The grab's frame needs a floor that ties its cheeks together low down and keeps rubble out. Take x to the right and y to the far side, from the frame's centre. The cheeks' inner faces are at y = ±108 mm, and the end walls' outer faces, which stand on the floor, at x = ±108 mm. Its underside lies 50 mm below the shell pivots.

Two lugs of the left shell swing through this level. With their pin they fill y from -91 to +9 mm and reach inward to x = -70 mm. A timing link 20 mm thick, centred at y = -46.5 mm, dips through the same level as far in as x = -40 mm. Nothing may touch them at any point of the swing. It works outdoors among grit and stones; 150 a year.

I start from a full 216 × 216 mm plate, since it ties the cheeks best, and take away only what the moving parts need. It is 8 mm S355, laser cut and welded on its edges.

The lugs call for a notch in the near left corner. It runs in to x = -46 mm, 24 mm past their reach, and across to y = +16 mm, 7 mm past the pin's end. The link reaches farther in than the lugs but is narrow. Deepening the whole notch for it would cost floor, so it gets its own slot, 30 mm wide, which leaves 5 mm on each side. The slot ends at x = -4 mm, well past the link.

The inner corners are rounded, 15 mm at the notch and 8 mm at the slot's end, so that no sharp corner starts a crack.

The part in FreeCAD (millimetres):

```python
"""Floor."""

from math import sin, tan

import FreeCAD as App
import Part
from FreeCAD import Vector

CHEEK_Y = 108
WALL_X = 100
WALL_T = 8
FLOOR_T = 8
FLOOR_NOTCH = (-46, 16)
FLOOR_SLOT = (-4, 30)
RIB_T = 8
LEVER_T = 12
OUTER_LEVER_Y, INNER_LEVER_Y = 83, -(RIB_T + LEVER_T) / 2  # the lugs' middles lie at y = -OUTER_LEVER_Y and INNER_LEVER_Y, the inner one against the shell's middle rib; the link runs midway between them
LINK_Y = (INNER_LEVER_Y - OUTER_LEVER_Y) / 2


def closed_face(bends):
    """A face of arcs (start, middle, end) and sharp corners (point,), joined by straight lines."""
    edges = []
    for here, after in zip(bends, bends[1:] + bends[:1]):
        if len(here) == 3:
            edges.append(Part.Arc(*here).toShape())
        if (here[-1] - after[0]).Length > 1e-5:
            edges.append(Part.LineSegment(here[-1], after[0]).toShape())
    return Part.Face(Part.Wire(edges))


def rounded(*corners):
    """A polygon of corners (x, y) or (x, y, radius)."""
    bends = []
    for before, here, after in zip(corners[-1:] + corners[:-1], corners, corners[1:] + corners[:1]):
        point = Vector(here[0], here[1], 0)
        if len(here) == 2:
            bends.append((point,))
            continue
        back = (Vector(before[0], before[1], 0) - point).normalize()
        on = (Vector(after[0], after[1], 0) - point).normalize()
        half = back.getAngle(on) / 2
        leg = here[2] / tan(half)
        bends.append((point + back * leg, point + (back + on).normalize() * (here[2] / sin(half) - here[2]), point + on * leg))
    return closed_face(bends)


end, (notch_x, notch_y), (slot_x, slot_w) = WALL_X + WALL_T, FLOOR_NOTCH, FLOOR_SLOT
near, far = LINK_Y - slot_w / 2, LINK_Y + slot_w / 2
floor = rounded((notch_x, -CHEEK_Y), (end, -CHEEK_Y), (end, CHEEK_Y), (-end, CHEEK_Y), (-end, notch_y, 5), (notch_x, notch_y, 15),
                (notch_x, far, 5), (slot_x, far, 8), (slot_x, near, 8), (notch_x, near, 5)).extrude(Vector(0, 0, FLOOR_T))

result = floor
Part.show(result)
```
